The last gear of a rail cart's reducer turns at 26 rpm in oil and passes 950 N m at starting, in both directions; the works needs 120 a year. It meshes at 106 mm centres with a hardened 17-tooth pinion, 46 mm wide, module 2.5, 20° pressure angle, right-hand helix of 11.8°, and must turn 3.88 times slower. It sits on a shaft seat of 110.08 mm with a 28 × 10 × 40 key sunk 6.9 deep, against a collar, and a spacer bears on its other face, 42 mm from the collar; our gear shop can hob, but cannot grind tooth flanks.

The ratio asks for 66 teeth, left-hand, and 83 teeth in all at 11.8° give the 106 mm centres. Starting torque puts 950 / 0.084 = 11.3 kN on the teeth. Against a 43 mm pinion that means a contact pressure near 1,000 MPa, too much for plain carbon steel, so I use carburised 16MnCr5.

The face is 42 mm, 4 less than the pinion's, so the mesh stays full if the shafts shift a little endways.

Quenching moves the teeth and we cannot grind them afterwards. Each tooth is therefore hobbed 0.2 mm thin, and the backlash absorbs the distortion. The bore can be ground, to 110 mm. That is 0.08 tight on its seat; at 150 °C it grows by about 0.16 mm and drops on. About 21 mm of solid rim remains between the keyway's corners and the tooth roots, so the gear is a plain ring without a web.

CAD program (build123d, mm):

```python
"""Output gear, about the Z axis. Its face against the shaft's collar is at z = 10, and the other at z = 52."""

from collections import namedtuple
from math import acos, atan, cos, degrees, pi, radians, sin, tan
from build123d import *

Key = namedtuple("Key", "w h depth length corner", defaults=[0])  # DIN 6885 A; with a corner radius for its seat, it has square ends
Stage = namedtuple("Stage", "module pinion gear centres mid width hand")  # hand of the pinion: 1 right, -1 left
FIRST, SECOND, THIRD = Stage(1.25, 17, 82, 63, -42, 20, 1), Stage(2, 17, 53, 72, -11, 30, -1), Stage(2.5, 17, 66, 106, 31, 42, 1)
PINION_EXTRA, PRESSURE_ANGLE = 4, 20
THINNING = 0.08  # modules off each tooth: the flanks stay unground, and this backlash takes up what the quench moves
OUTPUT_BORE = 110
OUTPUT_KEY = Key(28, 10, 6.9, 40, 4)
CASE_IN = 58


def outline(points, plane=Plane.XY):
    """A polygon; a third number on a corner rounds it."""
    with BuildSketch(plane) as sketch:
        Polygon(*[p[:2] for p in points], align=None)
        for p in points:
            if len(p) > 2:
                fillet(sketch.vertices().sort_by_distance((*p[:2], 0))[0], p[2])
    return sketch.sketch


def section(points):
    """Half the section of a round piece, as (radius, z)."""
    return outline(points, Plane.XZ)


def polar(radius, angle, at=(0, 0)):
    return at[0] + radius * cos(radians(angle)), at[1] + radius * sin(radians(angle))


def keyway_top(key, bore):
    return bore / 2 + key.h - key.depth + 0.4


def keyway(key, bore):
    """The broached slot in a hub, on its +X side."""
    with BuildSketch() as slot:
        Rectangle(keyway_top(key, bore), key.w, align=(Align.MIN, Align.CENTER))
    return slot.sketch


def helix_angle(stage):
    return degrees(acos(stage.module * (stage.pinion + stage.gear) / 2 / stage.centres))


Toothing = namedtuple("Toothing", "module count helix z0 z1 pitch_r tip_r twist")


def toothing(stage, pinion):
    """The toothing of a stage's pinion or gear; the two mesh, so their helices have opposite hands."""
    count, width = (stage.pinion, stage.width + PINION_EXTRA) if pinion else (stage.gear, stage.width)
    helix = helix_angle(stage) * (stage.hand if pinion else -stage.hand)
    r = stage.module * count / 2 / cos(radians(helix))
    return Toothing(stage.module, count, helix, stage.mid - width / 2, stage.mid + width / 2, r, r + stage.module, degrees(width * tan(radians(helix)) / r))


GEARS = [toothing(stage, False) for stage in (FIRST, SECOND, THIRD)]


def teeth(t):
    """A helical involute wheel, with a tooth on +X at its lower face."""
    pressure = atan(tan(radians(PRESSURE_ANGLE)) / cos(radians(t.helix)))
    base, root = t.pitch_r * cos(pressure), t.tip_r - 2.25 * t.module
    radii = [root + (t.tip_r - root) * k / 5 for k in range(6)]

    def half(r):
        angle = acos(min(base / r, 1))
        return degrees(pi / 2 / t.count - THINNING * t.module / 2 / t.pitch_r + tan(pressure) - pressure - tan(angle) + angle)

    with BuildSketch(Plane.XY.offset(t.z0)) as sketch:
        with BuildLine():
            for k in range(t.count):
                a, step = 360 * k / t.count, 360 / t.count
                Spline([polar(r, a - half(r)) for r in radii])
                ThreePointArc(*[polar(t.tip_r, a + side * half(t.tip_r)) for side in (-1, 0, 1)])
                Spline([polar(r, a + half(r)) for r in reversed(radii)])
                ThreePointArc(polar(root, a + half(root)), polar(root, a + step / 2), polar(root, a + step - half(root)))
        make_face()
    return Solid.extrude_linear_with_rotation(sketch.sketch.face(), (0, 0, t.z0), (0, 0, t.z1 - t.z0), t.twist)


SHAFT_EDGE = 0.5


def bore_points(d, z0, z1, edge):
    return [(0, z0), (d / 2 + edge, z0), (d / 2, z0 + edge), (d / 2, z1 - edge), (d / 2 + edge, z1), (0, z1)]


gear = GEARS[2]
bore = OUTPUT_BORE
key = OUTPUT_KEY

with BuildPart() as part:
    add(teeth(gear))
    revolve(section(bore_points(bore, gear.z0, gear.z1, SHAFT_EDGE)), Axis.Z, mode=Mode.SUBTRACT)
    extrude(keyway(key, bore), CASE_IN, both=True, mode=Mode.SUBTRACT)

result = part.part
```
